The front of a rack power unit shows its current on a small display. This frame finishes the opening, and holds the lens and one end of the meter's circuit board. Datum: the opening's middle, on the wall's outer face.

- Opening: 33.6 mm square, corner radius 0.8 mm, in 1.21 mm steel with 0.06 to 0.12 mm of powder a face.
- Board: its front lies 9.5 mm behind the datum, with four 2.4 mm holes at ±13.8 mm both ways. It is fitted from behind.
- Display: 25 x 19 mm, on the board, its face 1.5 mm behind the datum.
- Lens: 28.3 mm square and 1.2 mm thick, its back at the datum. Two legs at its sides, 4.8 mm wide and 30.4 mm over both, hook outward 6.7 mm behind the datum.
- The front wall is 43.5 mm high.
- Mains leads are near: flame-retardant and insulating.

We need 20,000 a year, fitted without tools from the front.

Fitting without tools means latches, so the frame is moulded in black flame-retardant polycarbonate. Two arms, 8 mm wide, in the top and bottom walls snap behind the sheet. They catch 1.55 mm deep, where the coated wall is usually 1.35 mm, and their sloped faces take up thicker powder. Crush ribs centre the frame in the opening.

The face is 37.5 mm square and hides the cut edge by almost 2 mm all round. It is 1.4 mm thick with a 28.5 mm window, so the lens lies 0.2 mm below it, guarded from scratches.

Behind the window a 1.1 mm web seats the lens. It is open for the display, with 0.2 mm to each side, and has 5 mm notches for the lens's legs. The side walls are cut back 6.5 mm behind the datum, where the hooks catch.

The four corners stay solid as posts to the board's plane. Their 1.9 mm pilot holes take 2.2 mm tapping screws. Slides in the mould form the latches.

The model, in CadQuery:

```python
"""Bezel."""

from math import radians, tan
import cadquery as cq

SHEET = 1.21  # the steel front wall, 18 gauge
COAT = 0.07  # powder on each face
FIT, PLAY = 0.3, 0.2  # room beside coated sheet, and between mouldings
CATCH = SHEET + 2 * COAT + PLAY  # how deep a barb lies that snaps behind a wall, with room for thick powder
DRAFT, CUT_R = 0.5, 0.8  # of mouldings; the corners of a body and of its opening
LATCH_W = 8
SLIT = 1
WEDGE = 20
BEZEL_LATCH = (8.3, 0.55)
BEZEL, BEZEL_T, WINDOW, NOTCH = 37.5, 1.4, 28.5, 5
BEZEL_CUT, BEZEL_ROOM, BEZEL_FLOOR, BOARD_Z = 33.6, 30.6, 1.1, 9.5
LENS_CATCH = 6.5
POST = 13.8
PILOT = 1.9
DISPLAY = (25, 19, 8)


def with_latches(part, cut, inside, root, barb):
    """Frees an arm in the top and in the bottom wall; its barb springs out and wedges behind the sheet."""
    wall = cut / 2 - FIT
    arm = LATCH_W / 2
    slit = (
        cq.Workplane("XZ", origin=(0, cut / 2, 0))
        .polyline([
            (-arm - SLIT, 0), (arm + SLIT, 0), (arm + SLIT, root), (arm, root),
            (arm, CATCH), (-arm, CATCH), (-arm, root), (-arm - SLIT, root),
        ])
        .close()
        .extrude((cut - inside) / 2)
        .edges("|Y").edges(">Z").fillet(0.4)
    )
    wedge = (
        cq.Workplane("YZ")
        .polyline([
            (wall - 0.5, CATCH), (cut / 2, CATCH), (cut / 2 + barb, CATCH + barb * tan(radians(WEDGE))),
            (cut / 2 + barb, CATCH + 0.7), (wall - 0.5, root * 0.7),
        ])
        .close()
        .extrude(LATCH_W / 2, both=True)
    )
    for angle in (0, 180):
        part = part.cut(slit.rotate((0, 0, 0), (0, 0, 1), angle))
        part = part.union(wedge.rotate((0, 0, 0), (0, 0, 1), angle))

    # crush ribs bite into the opening's powder
    rib = cq.Solid.makeCone(2 * FIT, 0.15, 6)
    across, along = 2 * (wall - FIT), cut - 3.4
    for dx, dy in ((across, along), (along, across)):
        part = part.union(cq.Workplane("XY").rarray(dx, dy, 2, 2).eachpoint(lambda loc: rib.moved(loc)))
    return part


def room(size, floor, top):
    """A moulded hollow that widens from its floor toward the rear."""
    widening = (top - floor) * tan(radians(DRAFT))

    def section(plane, width, depth):
        return (
            cq.Workplane(plane)
            .polyline([
                (-width / 2, floor), (width / 2, floor),
                (width / 2 + widening, top), (-width / 2 - widening, top),
            ])
            .close()
            .extrude(depth, both=True)
        )

    return (
        section("XZ", size[0], size[1])
        .intersect(section("YZ", size[1], size[0]))
        .edges("not #Z").fillet(0.6)
    )


barrel, between_posts = BEZEL_CUT - 2 * FIT, 2 * POST - 4.8
hollow = room((BEZEL_ROOM, between_posts), BEZEL_FLOOR, BOARD_Z)
front = cq.Workplane("XY", origin=(0, 0, -BEZEL_T))

bezel = (
    front.rect(BEZEL, BEZEL).extrude(BEZEL_T)
    .edges("|Z").fillet(CUT_R)
    .faces("<Z").edges().chamfer(0.4)
)
bezel = bezel.union(
    cq.Workplane("XY")
    .placeSketch(cq.Sketch().rect(barrel, barrel).vertices().fillet(CUT_R))
    .extrude(BOARD_Z, taper=DRAFT)
)
bezel = bezel.cut(hollow).cut(hollow.rotate((0, 0, 0), (0, 0, 1), 90))
bezel = bezel.cut(front.rect(WINDOW, WINDOW).extrude(BEZEL_T))

# for the display, and the notches for the lens's legs
bezel = bezel.cut(
    front.rect(DISPLAY[0] + 2 * PLAY, DISPLAY[1] + 2 * PLAY).extrude(BEZEL_T + BEZEL_FLOOR)
    .union(front.rect(BEZEL_ROOM, NOTCH).extrude(BEZEL_T + BEZEL_FLOOR))
)
bezel = bezel.cut(cq.Workplane("XY", origin=(0, 0, LENS_CATCH)).rect(BEZEL, NOTCH).extrude(BOARD_Z))
bezel = bezel.cut(
    cq.Workplane("XY", origin=(0, 0, BOARD_Z))
    .rarray(2 * POST, 2 * POST, 2, 2)
    .circle(PILOT / 2)
    .extrude(BEZEL_FLOOR - BOARD_Z, taper=DRAFT)
)

result = with_latches(bezel, BEZEL_CUT, BEZEL_ROOM, *BEZEL_LATCH)
```
